A machine's column stands on the roller of a lever that lifts it. The part wanted sits between the two, on the column's lower end.

Datum: the column's end face and axis, in mm.
- Column: 63.5 across, its end chamfered 0.4 at the edge, with an M16 thread in it. One long screw from below holds this part and the piece under it.
- That piece centres in this part with a pilot 27.75 across and 8 long.
- Roller: 25.4 across and 16 wide, lying crosswise. Its top is 12 below the datum and its near end 22.5 from the axis. It rolls sideways from −16 to +15 during each lift, and the column turns 90° above it in the upper two thirds.
- The lever's boss stands 40 from the axis, beside the part.
- At the top of the stroke, a bush comes to 9 above the datum.
- Load: 1,020 N through the roller, every 4 s, in oil.
- 40 a year.

The roller runs over the same small areas at every lift, so the running face decides the material. At the end of its sideways travel, only about 11 mm of the roller lies under the ring. There 1,020 N gives a contact pressure of about 520 MPa. I choose 100Cr6, hardened through, and grind the face after hardening.

It is a turned ring, 76 mm across. That leaves 2 mm to the lever's boss, and a smaller ring would shorten the contact line. It is 12 mm thick between roller and column, so the column's end backs about half of the contact directly.

A rim 4 mm high round the column's end centres the ring with 0.2 mm of play and stays 5 mm below the bush at the top of the stroke. The 28 mm bore takes the pilot of the piece below and lets the screw through. There is no thread in the hard part.

The model, in build123d:

```python
"""Lift collar. z points up from the running face; the column's end face, the brief's datum, is at z = 12."""

from math import hypot
from build123d import *

COLUMN_D = 63.5
COLLAR_D = 76
COLLAR_TOP = 16
COLLAR_SOCKET = 4
KEEPER_PILOT = (28, 8)


def chamfered(outline):
    """The corners (diameter, z) of a turned outline; a third number is the chamfer at that corner."""
    points = []
    for k, (d, z, *size) in enumerate(outline):
        for other in (outline[k - 1], outline[(k + 1) % len(outline)]) if size else ():
            share = size[0] / hypot((other[0] - d) / 2, other[1] - z)
            points.append((d + (other[0] - d) * share, z + (other[1] - z) * share))
        points += [] if size else [(d, z)]
    return points


def section(outline):
    """Half of a turned piece's section, to be revolved about z."""
    with BuildSketch(Plane.XZ) as sketch:
        with BuildLine():
            Polyline(*[(d / 2, z) for d, z in chamfered(outline)], close=True)
        make_face()
    return sketch.sketch


COLLAR_FLOOR = COLLAR_TOP - COLLAR_SOCKET
LIFT_COLLAR = [(KEEPER_PILOT[0], 0, 0.5), (COLLAR_D, 0, 0.5), (COLLAR_D, COLLAR_TOP, 1), (COLUMN_D + 0.2, COLLAR_TOP, 0.5), (COLUMN_D + 0.2, COLLAR_FLOOR, 0.4), (KEEPER_PILOT[0], COLLAR_FLOOR)]
outline = LIFT_COLLAR

with BuildPart() as part:
    revolve(section(outline), Axis.Z)

result = part.part
```
